- Stationary upper conductor of a vacuum interrupter in an outdoor 12 kV breaker. It links the upper contact to the line terminal and closes the vacuum where it passes the end cup.
- Heights are from the end cup's outer face, up positive. The cup's floor is 1.5 mm steel with a 30 mm hole.
- Contact cup: back face at -34 mm, 14 mm hole through a 7 mm base. A steel prop behind that base has the same bore.
- Line terminal: flat bar 40 mm wide, underside at +45 mm. Its M12 bolt reaches 22 mm below that.
- Epoxy is cast round the stem up to +22 mm.
- Room: 40 mm diameter.
- Current: 630 A, faults of 20 kA.
- Forces: contacts push up with 1,900 N; a jumper pulls 500 N in any direction, 69 mm off the axis and 67 mm up.
- The lower end stays in high vacuum for life, and its joints are made at brazing heat.
- 6,000 a year.

The lower end is brazed and then sits in vacuum, so the copper must be oxygen-free: oxygen in ordinary copper would spoil both. All steps are round, so the stem is turned from 40 mm bar.

- **Neck, 25 mm:** 630 A / 491 mm² = 1.3 A/mm².
- **Spigot, 14 x 9 mm:** 7 mm fills the contact cup's base and 2 mm enters the prop, so one spigot centres both.
- **Step in the end cup:** 0.05 mm smaller than the hole, which leaves a thin gap for braze.
- **Post, 36 mm:** its shoulder overlaps the cup by 3 mm all round. The contact force pulls on that ring with 1,900 N / 311 mm² = 6 MPa. Where the post leaves the resin, the jumper's lever is at most 83 mm: 500 N x 83 mm / 4,520 mm³ = 9 MPa, little even for copper softened by brazing.
- **Thread, M12 x 28 mm deep:** the bolt engages 22 mm, nearly two diameters, because the copper is soft, and it can't bottom.

The model, in FreeCAD:

```python
"""Fixed stem, upright. Its origin is the spigot's lower end, 43 mm below the end cup's outer face.
The heights below are counted from the breaker's feet; that face lies at BOTTLE_TO."""

import FreeCAD as App
import Part
from FreeCAD import Vector

RUN = 0.05
PITCHES = {2.5: 0.45, 3: 0.5, 4: 0.7, 5: 0.8, 6: 1, 8: 1.25, 10: 1.5, 12: 1.75, 20: 2.5}
PALM_Z = 725
BOTTLE_TO = 680
END_CUP_T = 1.5
END_CUP_HOLE = 30
CONTACT_Z = 622
DISC_T = 4
CUP_H = 20
CUP_SPIGOT = 14
SPIGOT_L = 9
FIXED_STEM_D = 25
POST_D = 36
STEM_TAP = 28
FIXED_FROM = CONTACT_Z + DISC_T + CUP_H - SPIGOT_L


def stepped(start, steps):
    """A shaft from start on, as (diameter, where it ends); start is the height of its origin."""
    pieces, at = [], start
    for d, to in steps:
        pieces.append(Part.makeCylinder(d / 2, to - at, Vector(0, 0, at - start)))
        at = to
    return pieces[0].multiFuse(pieces[1:]).removeSplitter()


def rims(shape, *heights):
    """The round edges of a shaft at the given heights."""
    return [
        e for e in shape.Edges
        if isinstance(e.Curve, Part.Circle) and any(abs(e.CenterOfMass.z - z) < 1e-4 for z in heights)
    ]


def core_drill(d, pitch=None):
    return round(d - (pitch or PITCHES[d]), 1)


def tapped_hole(d, depth):
    """A blind thread along +z, with the core hole three pitches deeper."""
    return stepped(0, [(d, depth), (core_drill(d), depth + 3 * PITCHES[d])])


def make_fixed_stem():
    length = PALM_Z - FIXED_FROM
    stem = stepped(FIXED_FROM, [
        (CUP_SPIGOT - RUN, FIXED_FROM + SPIGOT_L),
        (FIXED_STEM_D, BOTTLE_TO - END_CUP_T),
        (END_CUP_HOLE - RUN, BOTTLE_TO),
        (POST_D, PALM_Z),
    ])
    stem = stem.makeChamfer(0.5, rims(stem, 0, length))
    hole = tapped_hole(12, STEM_TAP)
    hole.Placement = App.Placement(Vector(0, 0, length), App.Rotation(Vector(1, 0, 0), 180))
    return stem.cut(hole)


result = make_fixed_stem()
Part.show(result)
```
